This part carries a linear guide rail on the side of a welded box girder. The rail is 45 mm wide and 9.8 m long, and is held by 94 M12 screws at 105 mm pitch that reach 14 mm below its underside. Two of your parts, end to end, support one rail; they meet midway between two screws and are welded to each other and to the girder.

Measure from the rail's centreline. On one side the girder's flat wall, 9.5 mm thick, ends at 19 mm and its rounded edge at 38 mm. On the other, the next welded part begins at 40 mm. Each guide block pushes, or pulls the rail off its seat, with up to 15 kN. After welding, the girder is straight to within 0.5 mm and won't fit our mill, yet the rail needs a true seat and a straight edge to be aligned from. Two rails per machine make 48 pieces a year.

The rail overhangs the girder's rounded edge, and the girder's wall is neither true nor thick enough for M12 threads. A solid strip solves both. I saw it from 63.5 x 19 mm flat bar in S355, which fits between the girder's edge and the neighbouring part.

Once it is welded on, 0.5 mm is ground off the seat and off one long edge. That takes out the girder's remaining error and leaves 18.5 mm of thickness, more than the 14 mm that the screws reach. The ground edge is the line from which the rail is set.

Half of 94 screws at 105 mm makes the strip 4,935 mm long, with 47 tapped holes and the first one 52.5 mm from the end, so the pitch carries on across the joint. Both ends are bevelled at 30 degrees, open toward the seat, so that the butt weld can be ground flush with it.

CAD program (CadQuery, mm):

```python
"""Rail strip."""

import math
import cadquery as cq

T19 = 19.05
SEAT_STOCK = 0.5
STRIP_T = T19 - SEAT_STOCK
SEAT_Y = T19 / 2 - STRIP_T  # the strip's seat looks toward -y; its ground edge at +x is the datum from which the rail is clocked
RAIL_PITCH = 105
TRAVEL_RAIL_HOLES = 94
WELD_BEVEL = 30  # bevel: of its ends, for a butt weld
STRIP_W = 63.5
STRIP_LENGTH = RAIL_PITCH * TRAVEL_RAIL_HOLES / 2
RAIL_STRIP_HOLES = [(0, (k + 0.5) * RAIL_PITCH) for k in range(TRAVEL_RAIL_HOLES // 2)]
HOLE_D = 12

setback = STRIP_T * math.tan(math.radians(WELD_BEVEL))

result = (
    cq.Workplane("YZ", origin=(-STRIP_W / 2, 0, 0))
    .polyline([
        (T19 / 2, 0),
        (T19 / 2, STRIP_LENGTH),
        (SEAT_Y, STRIP_LENGTH - setback),
        (SEAT_Y, setback),
    ])
    .close()
    .extrude(STRIP_W - SEAT_STOCK)
    .copyWorkplane(cq.Workplane("XZ", origin=(0, SEAT_Y, 0)))
    .pushPoints(RAIL_STRIP_HOLES)
    .hole(HOLE_D)
)
```
